This piece carries a robot arm on its stand and takes in the cables. Datum: first axis and sole, x forward.

- Stand: M16 bolts at (±137.5, ±137.5); 8 mm pins at (150, ±100).
- First reducer's output: face at z = 56, 140 across, nine M10 threads in threes on a 112 circle, 8 mm pin at (45, 0). Its case and a boss, 226 across, turn above z = 64.
- Turning rim: 334 outside, 310 inside, from z = 151 up.
- Cable tube: 40 across, on the axis.
- Connector plate: 288 by 144, at x = −244.
- Stop block: foot 26 by 20, centred at x = −184, top at z = 171; up to 20 kN sideways.
- Small parts: harness clamp, M5 from below at (−105, 24); earth lug, M5 from behind at (−157, 0), z = 70; grease nipple, M6 on the left side at x = 0, z = 32, and its tube's fitting, M6 from below at (0, 27); 6 mm pin from above at (−176, 23), which sets the first axis.

Tipping moment is 1.1 kN·m from the drive and 2.7 in an overrun. Oil drips on it. Make 300 a year.

A drum with a deck inside carries the reducer, and a box behind takes the connectors. Cast in sand with two cores, it is one piece with no welds to straighten; iron is cheap here, as this part never moves.

The deck is 16 mm thick under the reducer's screws and 11 mm from there to the drum. As a clamped ring that web sees about 1.07·M/(a·t²) = 64 MPa at the drive's peak, with a = 151 mm. An overrun gives near 160 MPa, so this is the place to test.

The stop block stands in a pocket 48 mm deep. Its foot fits over the lowest 30 mm, and above that the pocket widens to 30 mm so that the block can bend.

A lip 8 mm high stands inside the turning rim and keeps out what runs over the roof. Eight holes drain the deck, and the sole is relieved by 3 mm between the bolts, so liquid leaves on both sides. Joint faces are milled.

CAD program (CadQuery, mm):

```python
"""Base."""

from math import cos, radians, sin, sqrt
import cadquery as cq

STOCK = 3  # on machined faces of castings
DRAFT = 1.2
LEAD = 0.6  # lead-in chamfer of seats and spigots
BLEND = 4  # where cast shapes meet
PITCH = {5: 0.8}
CLEAR = {6: 6.6, 10: 11, 16: 17.5}
RUN_OUT = 3  # pitches of drilled hole under a blind thread
ORING_DEEP = 1.15
ORING_WIDE = 2
UP = (0, 0, 1)
DOWN = (0, 0, -1)
AFT = (-1, 0, 0)
LEFT = (0, 1, 0)


def facing(way, x=0, y=0, z=0):
    """A face that looks along one of the link's axes; across it run x and y, x and z, or y and z."""
    return cq.Plane((x, y, z), (0, 1, 0) if way == AFT else (1, 0, 0), way)


def polar(r, angle):
    return (r * cos(radians(angle)), r * sin(radians(angle)))


def ring(count, circle, first=0):
    return [polar(circle / 2, first + 360 * k / count) for k in range(count)]


def triples(circle, spread, middles=(0, 180)):
    """Groups of three, between the crankshafts of a cycloidal reducer."""
    return [polar(circle / 2, middle + step * spread) for middle in middles for step in (-1, 0, 1)]


def block(x, y, z):
    """A box between two limits on each axis."""
    return cq.Workplane("XY", origin=(x[0], y[0], z[0])).box(x[1] - x[0], y[1] - y[0], z[1] - z[0], centered=False)


def turn(profile, origin=(0, 0, 0)):
    """Revolves a profile of (radius, height) about a vertical axis."""
    return cq.Workplane("XZ", origin=origin).polyline(profile).close().revolve(360, (0, 0, 0), (0, 1, 0))


def rod(face, d, low, high, spots=((0, 0),)):
    """Cylinders that stand on a face, between two heights."""
    return cq.Workplane(face).workplane(offset=low).pushPoints(list(spots)).circle(d / 2).extrude(high - low)


def holes(face, spots, d, depth, tap=False, sink=(0, 0), above=0):
    """Holes that go into a face; tap is a blind thread, sink a counterbore (diameter, depth), above the metal that stands over the face."""
    top = above + 0.01
    tool = rod(face, d, -depth, top, spots)
    if tap:
        tool = tool.union(rod(face, d - PITCH[d], -depth - RUN_OUT * PITCH[d], -depth, spots))
    if sink[0]:
        tool = tool.union(rod(face, sink[0], -sink[1], top, spots))
    return tool


def seat(z, d, depth, lead, above=0):
    """A round seat with a lead-in, open to the top: a fit, H7."""
    top, r = above + 0.01, d / 2
    return turn([(0, -depth), (r, -depth), (r, -lead), (r + lead, 0), (r + lead, top), (0, top)], (0, 0, z))


J1_OUTPUT = 140  # size of an RV-50C
J1_OUTPUT_SPOTS = triples(112, 22, (90, 210, 330))
J1_DOWEL, J1_DOWEL_SPOT = 8, (45, 0)  # clocks the link on the output
DOWEL_LENGTH, DOWEL_ROOM = 20, 0.5  # half of a dowel goes into each piece
HARNESS_TAB = 26 / 2 + 11  # of the loop clamp, from its middle to its screw
BOLT_AT = 137.5  # four M16 on a square of 275
DOWEL_SPOTS = [(150, 100), (150, -100)]
BASE_CLAMP_X = -105
BASE_SQUARE, BASE_FLANGE_T, BASE_H = 342, 20, 148
DRUM_R, DRUM_INNER_R = 162, 151
BOX_REAR, BOX_FRONT, BOX_Y, NECK_Y, BOX_WALL = -244, -185, 148, 117, 8
BOX_MOUTH = (130, 15, 133)  # half width, sill, lintel
STOP_X = -184
STOP_LENGTH = 26
STOP_WIDTH = 20
STOP_CORNER = 5.5
STOP_LET_IN = 48
STOP_FOOT = 30
STOP_SWAY = 30
STOP_SCREW_Z = 14
STOP_Z = BASE_H - STOP_LET_IN
ZERO_X, ZERO_PIN, ZERO_AT = -177.5, 6, -7.5  # a pin through the turret's tab into the base sets J1 to this angle
LIP_R, LIP_T, LIP_H, LIP_FRONT = 152, 7, 8, 122  # stands up inside the turret's rim, and keeps out what runs over the box's roof
RELIEF_X, RELIEF_H = 93, 3  # the sole stands clear between the bolts, so that the base drains to both sides
DECK_UNDER, DECK_TOP = 40, 56
DECK_T = DECK_TOP - DECK_UNDER
CABLE_TUBE_D, J1_OUTPUT_RING = 40, 70
DECK = facing(UP, z=DECK_TOP)
UNDER_DECK = facing(DOWN, z=DECK_UNDER)
FLANGE_TOP = facing(UP, z=BASE_FLANGE_T)
GREASE_BOSS_Y = 142  # grease goes in at the drum's left side, and by a tube to the lower end of the J1 reducer
NIPPLE_Y = DRUM_R - 0.5
BASE_NIPPLE = facing(LEFT, y=NIPPLE_Y, z=32)


def base_outside():
    plan = (
        cq.Sketch()
        .circle(DRUM_R)
        .push([((BOX_FRONT - 5) / 2, 0)])
        .rect(5 - BOX_FRONT, 2 * NECK_Y)
        .reset()
        .push([((BOX_REAR - 2 * STOCK + BOX_FRONT) / 2, 0)])
        .rect(BOX_FRONT - BOX_REAR + 2 * STOCK, 2 * BOX_Y)
        .reset()
        .clean()
        .vertices(cq.selectors.BoxSelector((BOX_FRONT - 1, -200, -1), (-1, 200, 1)))
        .fillet(8)
        .reset()
    )
    drum = (
        cq.Workplane("XY", origin=(0, 0, -STOCK))
        .placeSketch(plan)
        .extrude(BASE_H + STOCK, taper=DRAFT)
        .faces(">Z").edges("not <X").fillet(2)
    )
    flange = (
        cq.Workplane("XY", origin=(0, 0, -STOCK))
        .placeSketch(cq.Sketch().rect(BASE_SQUARE, BASE_SQUARE).vertices().fillet(33).reset())
        .extrude(BASE_FLANGE_T + STOCK, taper=2)
        .faces(">Z").edges().fillet(4)
    )
    lip_y = sqrt(LIP_R**2 - LIP_FRONT**2)
    lip = (
        cq.Workplane("XY", origin=(0, 0, BASE_H))
        .moveTo(LIP_FRONT, lip_y)
        .threePointArc((-LIP_R, 0), (LIP_FRONT, -lip_y))
        .close()
        .extrude(LIP_H, taper=3)
    )
    return (
        drum.union(flange)
        .edges()
        .filter(lambda e: abs(e.Center().z - BASE_FLANGE_T) < 1e-3)
        .sort(lambda e: -e.Length())[0]
        .fillet(BLEND)
        .union(lip)
    )


def base_rooms():
    """The room over the deck, and the room under it with the connector box."""
    half, sill, lintel = BOX_MOUTH
    hub, web = DECK_TOP + 5, DECK_TOP - 4
    over = [(0, hub), (80, hub), (92, web), (DRUM_INNER_R, web), (DRUM_INNER_R - 1, BASE_H - 14), (LIP_R - LIP_T, BASE_H - 6),
            (LIP_R - LIP_T, BASE_H + LIP_H + 2), (0, BASE_H + LIP_H + 2), (0, hub)]
    upper = (
        cq.Workplane("XZ")
        .placeSketch(cq.Sketch().polygon(over).vertices("<Y").fillet(6).reset())
        .revolve(360, (0, 0, 0), (0, 1, 0))
    )
    under = [(0, -STOCK - 2), (DRUM_INNER_R + 2, -STOCK - 2), (DRUM_INNER_R + 1, web - 11), (90, web - 11),
             (78, DECK_UNDER - STOCK), (0, DECK_UNDER - STOCK), (0, -STOCK - 2)]
    lower = (
        cq.Workplane("XZ")
        .placeSketch(cq.Sketch().polygon(under).vertices(">Y").fillet(6).reset())
        .revolve(360, (0, 0, 0), (0, 1, 0))
    )
    rear, front = BOX_REAR + 12, BOX_FRONT - BOX_WALL - 2
    plan = (
        cq.Sketch()
        .push([((rear + front) / 2, 0)])
        .rect(front - rear, 2 * (BOX_Y - BOX_WALL - 3))
        .reset()
        .push([((rear - 130) / 2, 0)])
        .rect(-130 - rear, 2 * (NECK_Y - BOX_WALL - 2))
        .reset()
        .circle(DRUM_INNER_R + BOX_WALL, mode="s")
        .clean()
        .vertices()
        .fillet(4)
        .reset()
    )
    box = cq.Workplane("XY", origin=(0, 0, BOX_WALL + 1)).placeSketch(plan).extrude(BASE_H - 2 * BOX_WALL - 1)
    mouth = block((BOX_REAR - 8, BOX_REAR + 14), (-half, half), (sill, lintel)).edges("|X").fillet(10)
    # the harness's way under the deck
    way = block((-170, -120), (-75, 75), (BOX_WALL + 1, web - 13)).edges("|X").fillet(8)
    # bosses for the stop block, the clamp and the grease nipple
    stop_boss = block((STOP_X - 22, STOP_X + 40), (-30, 30), (STOP_Z - 8, BASE_H)).edges("|Z").fillet(10)
    clamp_boss = turn([(0, -STOCK), (9, -STOCK), (11, 10), (0, 10)], (BASE_CLAMP_X, HARNESS_TAB, 33))
    nipple_boss = rod(BASE_NIPPLE, 16, GREASE_BOSS_Y - NIPPLE_Y, 0)
    lower = lower.union(box).union(mouth).union(way).cut(stop_boss).cut(clamp_boss).cut(nipple_boss)
    return upper, lower


upper, lower = base_rooms()
base = base_outside().cut(upper).cut(lower)

# sole, relief and back
base = (
    base.cut(block((-260, 180), (-180, 180), (-3 * STOCK, 0)))
    .cut(block((-RELIEF_X, RELIEF_X), (-210, 210), (-1, RELIEF_H)))
    .cut(block((BOX_REAR - 3 * STOCK, BOX_REAR), (-160, 160), (-10, 160)))
)

# seats of the J1 reducer's output and the cable tube, with the step for an O-ring
base = (
    base.cut(rod(UNDER_DECK, 140, 0, STOCK + 2.01))
    .cut(seat(DECK_TOP + 5, J1_OUTPUT, 5, LEAD, above=1))
    .cut(rod(DECK, J1_OUTPUT_RING + 2 * ORING_WIDE, -ORING_DEEP, 0.01))
    .cut(seat(DECK_TOP - ORING_DEEP, CABLE_TUBE_D, DECK_T - ORING_DEEP, LEAD))
    .cut(holes(UNDER_DECK, J1_OUTPUT_SPOTS, CLEAR[10], DECK_T))
    .cut(holes(DECK, [J1_DOWEL_SPOT], J1_DOWEL, DOWEL_LENGTH / 2 + DOWEL_ROOM))
)

# dowels, bolts and drains
base = (
    base.cut(holes(facing(DOWN), DOWEL_SPOTS, 8, 14))
    .cut(holes(FLANGE_TOP, [(BOLT_AT, BOLT_AT), (BOLT_AT, -BOLT_AT)], CLEAR[16], BASE_FLANGE_T, sink=(28, 2), above=1))
    .cut(holes(FLANGE_TOP, [(-BOLT_AT, BOLT_AT), (-BOLT_AT, -BOLT_AT)], CLEAR[16], BASE_FLANGE_T, sink=(36, 10), above=1))
    .cut(holes(facing(UP, z=DECK_TOP - 4), ring(8, 264, 22.5), 9, 12))
)

# connector plate, and earth on a bright spot
base = (
    base.cut(holes(facing(AFT, x=BOX_REAR), [(y, -z) for y in (-136, 0, 136) for z in (8, 140)], 5, 10, tap=True))
    .cut(holes(facing(AFT, x=-157.4, z=70), [(0, 0)], 5, 8, sink=(36, 0), above=3))
)

# stop block and zero pin
stop_room = block(
    (STOP_X - STOP_LENGTH / 2 - 0.5, STOP_X + STOP_LENGTH / 2 + 0.5), (-STOP_SWAY / 2, STOP_SWAY / 2), (STOP_Z + STOP_FOOT, BASE_H + 1)
).edges("|Z").fillet(STOP_CORNER)
stop_seat = block(
    (STOP_X - STOP_LENGTH / 2, STOP_X + STOP_LENGTH / 2), (-STOP_WIDTH / 2, STOP_WIDTH / 2), (STOP_Z, BASE_H + 1)
).edges("|Z").fillet(STOP_CORNER)
base = (
    base.cut(stop_room)
    .cut(stop_seat)
    .cut(holes(facing(AFT, x=STOP_X - 21, z=STOP_Z + STOP_SCREW_Z), [(0, 0)], CLEAR[6], 9, sink=(14, 0), above=3))
    .cut(holes(facing(UP, z=BASE_H), [polar(ZERO_X, ZERO_AT)], ZERO_PIN, 14))
)

# harness clamp and grease
base = (
    base.cut(holes(facing(DOWN, x=BASE_CLAMP_X, y=HARNESS_TAB, z=33), [(0, 0)], 5, 12, tap=True, sink=(24, 0), above=STOCK + 1))
    .cut(holes(BASE_NIPPLE, [(0, 0)], 6, NIPPLE_Y - GREASE_BOSS_Y))
    .cut(holes(facing(DOWN, y=27, z=DECK_UNDER), [(0, 0)], 6, DECK_T))
)

result = base
```
